An operator lifts this lid with one finger to refill a vibrating parts tray. The opening is 344.8 mm long and 97.6 wide between side walls 1.2 mm thick, and the lid rests on their rims. Two magnets sit level with the rims at mid-length, one inside each wall, and each can hold 20 N on thin sheet. A rubber pad 3 mm thick goes at each end of the lid and should be squeezed by about 0.4 mm. The tray shakes at 50 Hz with up to 1.9 g, and the lid must neither lift nor rattle; 60 are needed a year.

The magnets decide the material. Stainless 304 would hardly be attracted, so I take ferritic 430, which is magnetic and needs no paint. The lid is laser-cut from 1.2 mm brushed sheet and folded.

It weighs about 0.33 kg. At 1.9 g that pulls with 0.33 x 9.81 x 1.9 = 6 N, against 40 N from the two magnets.

At each end a lip folds down 11 mm between the tray's walls. The lips are 96.6 mm wide, which leaves 0.5 mm on each side, and they keep the lid from walking sideways. Over the lips it is 339.6 mm long, so each pad has 2.6 mm and stays squeezed.

An 18 mm hole near one end takes the finger.

CAD program (CadQuery, mm):

```python
"""Fill lid. Its end lips drop between the tray's walls."""

import math

import cadquery as cq

TRAY_X = (-358, 195)
TRAY_W = 100
TRAY_T = 1.2
ROOF_X = -12
LID_X = (TRAY_X[0] + TRAY_T + ROOF_X) / 2
LID_PLAY = 2.6
LID_HALF = ROOF_X - LID_PLAY - LID_X

half, lip = LID_HALF - 2 * TRAY_T, TRAY_W / 2 - TRAY_T - 0.5
LIP_H = 10
C45 = math.sqrt(0.5)

sheet = (
    cq.Workplane("XY")
    .rect(2 * half, TRAY_W)
    .moveTo(30 - half, 0)
    .circle(18 / 2)  # finger hole
    .extrude(TRAY_T)
)

# end lip, bent down about (half, -TRAY_T)
flange = (
    cq.Workplane("XZ")
    .moveTo(half, TRAY_T)
    .threePointArc(
        (half + 2 * TRAY_T * C45, -TRAY_T + 2 * TRAY_T * C45),
        (half + 2 * TRAY_T, -TRAY_T),
    )
    .lineTo(half + 2 * TRAY_T, -TRAY_T - LIP_H)
    .lineTo(half + TRAY_T, -TRAY_T - LIP_H)
    .lineTo(half + TRAY_T, -TRAY_T)
    .threePointArc(
        (half + TRAY_T * C45, -TRAY_T + TRAY_T * C45),
        (half, 0),
    )
    .close()
    .extrude(lip, both=True)
)

result = sheet.union(flange).union(flange.mirror("YZ"))
```
